In a floor-cleaning robot, this cross wall separates the litter drawer from the sweeping roller behind it, and the roller throws litter through it. Heights are from the floor, widths from the centre plane. It joins two side walls with inner faces at ±252 mm and a deck whose underside is at 454. Litter comes through from 81 to 215 high. The roller's housing, 366 wide inside, slides up and down behind the wall on 12 mm felt strips stuck round the sides and top of that opening. A lip bar, 362 long, rests across the bottom of the opening at 81. A drawer rail runs along the front face with its lower edge at 347 and carries 115 N. Nothing may hang lower than 60. The surroundings are dusty and damp; 200 are needed a year.

The wall has to tie the sides to the deck, pass litter and give felt a flat face. A flat plate does all three, so I laser cut it from 3 mm mild steel, weld it in and powder coat it with the chassis. It measures 504 by 386 mm and fills the space between the walls up to the deck.

The window is 134 high and 366 wide, as wide as the housing inside, so no ledge beside it catches litter. Beside and above it the plate is unbroken, which leaves more than the 12 mm the felt needs. Below it a sill 13 mm high remains, down to 68 above the floor. Alone that strip would be limp, but the lip bar is welded along it and stiffens it. The window's lower corners have a radius of only 1.5 mm, so the 362 mm bar lies flat between them; the upper corners have 10.

CAD program (CadQuery, mm):

```python
"""Rear bulkhead. The roller throws through its window, whose sill carries the lip.
Drawn lying flat: x runs across from the centre plane, y is the height above the floor."""

import cadquery as cq

DECK_Z = 460
DECK_T = 6
DECK_LOW = DECK_Z - DECK_T
WALL_Y, WALL_T = 258, 6  # the outer face of the two long walls
WALL_IN = WALL_Y - WALL_T
BULKHEAD_T = 3
ROLLER_L = 360
CHEEK_Y = ROLLER_L / 2 + 3
MOUTH_Y = CHEEK_Y
MOUTH_Z = (81, 215)

low, high = MOUTH_Z

window = (
    cq.Workplane("XY", origin=(0, low, 0))
    .box(2 * MOUTH_Y, high - low, BULKHEAD_T, centered=(True, False, False))
    .edges("|Z and <Y")
    .fillet(1.5)
    .edges("|Z and >Y")
    .fillet(10)
)

result = (
    cq.Workplane("XY", origin=(0, low - 13, 0))
    .box(2 * WALL_IN, DECK_LOW - (low - 13), BULKHEAD_T, centered=(True, False, False))
    .cut(window)
)
```
